Six wire legs of a hand lantern end in eyes, and this part ties them together at the floor.

- The eyes are spaced at 60°, at radius 74.2 mm from the lantern's axis. Their bore is 3.8 mm, with its centre 5.7 mm above the floor. They are closed round the part after it is in place.
- The lantern stands on the undersides of the eyes. Nothing may reach below them, or beyond radius 79.9 mm.
- If the lantern tilts over the line between two legs, this part must meet the floor within 5° and at radius 70 mm or more.
- Set down hard, one leg takes 23 N.
- Wet floors, cinders and soot.
- 50,000 a year.

Two heights conflict here: the part must be 5.7 mm up at each eye, but close to the floor between the legs. So I bend one ring of 3.8 mm S235 wire that runs low, with its centre 2.4 mm up, and rises over a hump at each leg.

Between the legs its underside is 0.5 mm off the floor. The line between two feet lies 74.2 × cos 30° = 64.3 mm from the axis and the ring about 10 mm further out, so it touches after 0.5/10 rad, about 3° of tilt.

The humps have 6 mm bends, easy for a wire former. The ends meet midway between two legs and are butt welded. That throws up a collar 4.8 mm in diameter, and the 2.4 mm height is chosen so that the collar just reaches the floor plane and needs no dressing. The ring is tinned together with the welded frame.

CAD program (CadQuery, mm):

```python
"""Base ring."""

from math import cos, radians, sin, tan
import cadquery as cq


def polar(r, angle, z, *radius):
    return r * cos(radians(angle)), r * sin(radians(angle)), z, *radius


WIRE = 3.8
SEAM_GAP = 0.1  # between the ends of the ring, before they are welded
UPRIGHTS = range(0, 360, 60)
BUTT_D, BUTT_L = 4.8, 2  # the collar that a butt weld throws up
BASE_R = 74.2
BASE_Z = BUTT_D / 2
FOOT_Z = 1.5 * WIRE
HUMP = 8
HALF_ARC = (30 - HUMP) / 2
ARC_R = BASE_R / cos(radians(HALF_ARC))
SIXTH = [(ARC_R, HALF_ARC, BASE_Z, 65), (BASE_R, 30 - HUMP, BASE_Z, 6), (BASE_R, 28, FOOT_Z, 6),
         (BASE_R, 32, FOOT_Z, 6), (BASE_R, 30 + HUMP, BASE_Z, 6), (ARC_R, 60 - HALF_ARC, BASE_Z, 65)]
BASE_RING = [(BASE_R, SEAM_GAP / 2, BASE_Z), *(polar(r, a + b, z, bend) for a in UPRIGHTS for r, b, z, bend in SIXTH),
             (BASE_R, -SEAM_GAP / 2, BASE_Z)]


def path(corners):
    """Straights through the corners, joined by arcs."""
    points = [cq.Vector(*c[:3]) for c in corners]
    edges = []
    at = points[0]
    for a, b, c, (*_, radius) in zip(points, points[1:], points[2:], corners[1:]):
        into, out = (b - a).normalized(), (c - b).normalized()
        reach = radius * tan(into.getAngle(out) / 2)
        start, end = b - into * reach, b + out * reach
        assert (start - at).dot(into) > -1e-4, f"no room for the bend at {b}"
        if (start - at).Length > 1e-4:
            edges.append(cq.Edge.makeLine(at, start))
            at = start
        edges.append(cq.Edge.makeTangentArc(at, into, end))
        at = end
    edges.append(cq.Edge.makeLine(at, points[-1]))
    return cq.Wire.assembleEdges(edges)


def wire(corners, d):
    start, following = (cq.Vector(*c[:3]) for c in corners[:2])
    return (
        cq.Workplane(cq.Plane(origin=start, normal=following - start))
        .circle(d / 2)
        .sweep(path(corners), transition="transformed")
    )


def butt_weld(ring, place, d):
    """Closes the ring that is being built."""
    collar = cq.Workplane("XZ", origin=place).circle(d / 2).extrude(BUTT_L / 2, both=True)
    return ring.union(collar)


result = butt_weld(wire(BASE_RING, WIRE), (BASE_R, 0, BASE_Z), BUTT_D)
```
